Under a drone, one straight member runs crosswise between the landing gear's two sides and carries the slung load.

Put zero at its middle. At each end it enters a split clamp socket, 25.1 mm in bore. The sockets belong to two rails whose axes lie at ±217.7 mm; each socket is open from 24 to 52 mm inside its rail's axis. Three clamps, made for a 25 mm round and 8 mm long each, grip it at -135, 0 and +135 mm. The load hangs from these.

The sling pulls down with 1,330 N. Assume that the middle clamp may have to take all of it. The member also braces the two sides when the craft lands hard, so it should spring back and not take a set. Weather and stone chips. We build 30 craft a year.

Every neighbour grips a plain 25 mm round, so a tube sawn square from drawn stock does the job with no further work. Wall and alloy are left to choose.

Taken as a beam over 435 mm with all 1,330 N in the middle, it bends with 145 N m. A 1 mm wall has 435 mm³ and would see 333 MPa, too much for 6061. A 2 mm wall has 770 mm³ and sees 188 MPa. In 6061, which yields at 240, that leaves little for a hard landing on top. In 7075 the same tube springs back from about 385 N m, so I take 7075-T6. It weighs under 0.16 kg.

The length is 387 mm, which fills both sockets to their bottoms and gives 28 mm of grip at each end. I drill no holes: the clamps hold by friction, and a hole at mid-span would lie where the bending is greatest. Matt paint protects the surface.

CAD program (CadQuery, mm):

```python
"""Tray spine. It runs along z from one end at z = 0; the brief's zero lies at half its length."""

import math
import cadquery as cq

TUBE_D = 25
BEAM_WALL = 2
SKID_Y = 405
SLEEVE_D = 40
SKID_Z = SLEEVE_D / 2
SPLAY = 21
TEE_BLOCK = 24
TRAY_Z = 508


def leg_y(z):
    """How far a leg's axis stands from the middle at that height."""
    return SKID_Y - (z - SKID_Z) * math.tan(math.radians(SPLAY))


RUNG_Y = leg_y(TRAY_Z)
SPINE_L = 2 * (RUNG_Y - TEE_BLOCK)
d = TUBE_D
wall = BEAM_WALL
length = SPINE_L

result = (
    cq.Workplane("XY")
    .circle(d / 2)
    .circle(d / 2 - wall)
    .extrude(length)
)
```
